A floor scrubber's console, with the operator's handle on it, is mounted on the flat rear wall of a plastic tank, and this part between them must spread the handle's load over the wall. The datum is the middle of the console's four M8 bolts, which sit 45 mm to each side and 15.5 mm up and down and run on into inserts in the tank; four more M8 inserts lie 149.5 and 289.5 mm below, also 45 mm to each side, and the distances between inserts scatter by 1 %. The operator pushes or pulls with 300 N, 188 mm above the datum; a 38 mm pipe leaves the wall 90 mm to the right and 124.5 mm below, splashes occur, and 1,500 a year are wanted.

The handle's 300 N makes 56 N m about the console's bolts. Those rows are only 31 mm apart, so alone they would load the plastic wall with about 1.8 kN. A stiff plate down to the lower inserts gives the same moment a lever of some 300 mm.

It is a flat S235 plate, 6 mm thick, laser-cut and powder-coated, 120 mm wide and 345 mm high. Half the width is 60 mm, which keeps 11 mm from the pipe.

Bending is worst at the lower row of console bolts: 300 × 203.5 = 61 N m. With two 9.5 mm holes taken out, the section modulus is 101 × 6² / 6 = 606 mm³, and the stress 101 MPa.

The console's holes are round and locate the plate. The lower four are slots of 15 × 9.5 mm that point to the datum, so an M8 bolt can move 3.5 mm each way; 1 % of 289.5 mm is 2.9 mm.

The model, in CadQuery:

```python
"""Spine plate, seen from the rear: x runs to the operator's right, y up, and z off the tank's wall. The middle of the console's bolts, the brief's datum, is at x = 0, y = 889.5."""

import math
import cadquery as cq


SIDES = (-1, 1)  # left, right
BOLT_SLOT = (15, 9.5)
SPINE_T = 6
SPINE_W = 120
SPINE_Z = (580, 925)
SPINE_BOLT_ZS = (600, 740)
CONSOLE_BOLT_Y = 45
CONSOLE_BOLT_ZS = (874, 905)


def bolt_slots(points, middle, depth):
    """Slots for M8 that point to the middle, so that a tank may shrink more or less"""
    return [
        cq.Workplane("XY", origin=(u, v, 0))
        .slot2D(*BOLT_SLOT, math.degrees(math.atan2(v - middle[1], u - middle[0])))
        .extrude(depth)
        for u, v in points
    ]


zs = SPINE_Z
t = SPINE_T
slot_zs = SPINE_BOLT_ZS

plate = (
    cq.Workplane("XY", origin=(0, sum(zs) / 2, 0))
    .rect(SPINE_W, zs[1] - zs[0])
    .extrude(t)
    .edges("|Z")
    .fillet(10)
)

bolt_holes = (
    cq.Workplane("XY")
    .pushPoints([(s * CONSOLE_BOLT_Y, z) for z in CONSOLE_BOLT_ZS for s in SIDES])
    .circle(BOLT_SLOT[1] / 2)
    .extrude(t)
)
plate = plate.cut(bolt_holes)

for slot in bolt_slots([(s * CONSOLE_BOLT_Y, z) for z in slot_zs for s in SIDES], (0, sum(CONSOLE_BOLT_ZS) / 2), t):
    plate = plate.cut(slot)

result = plate
```
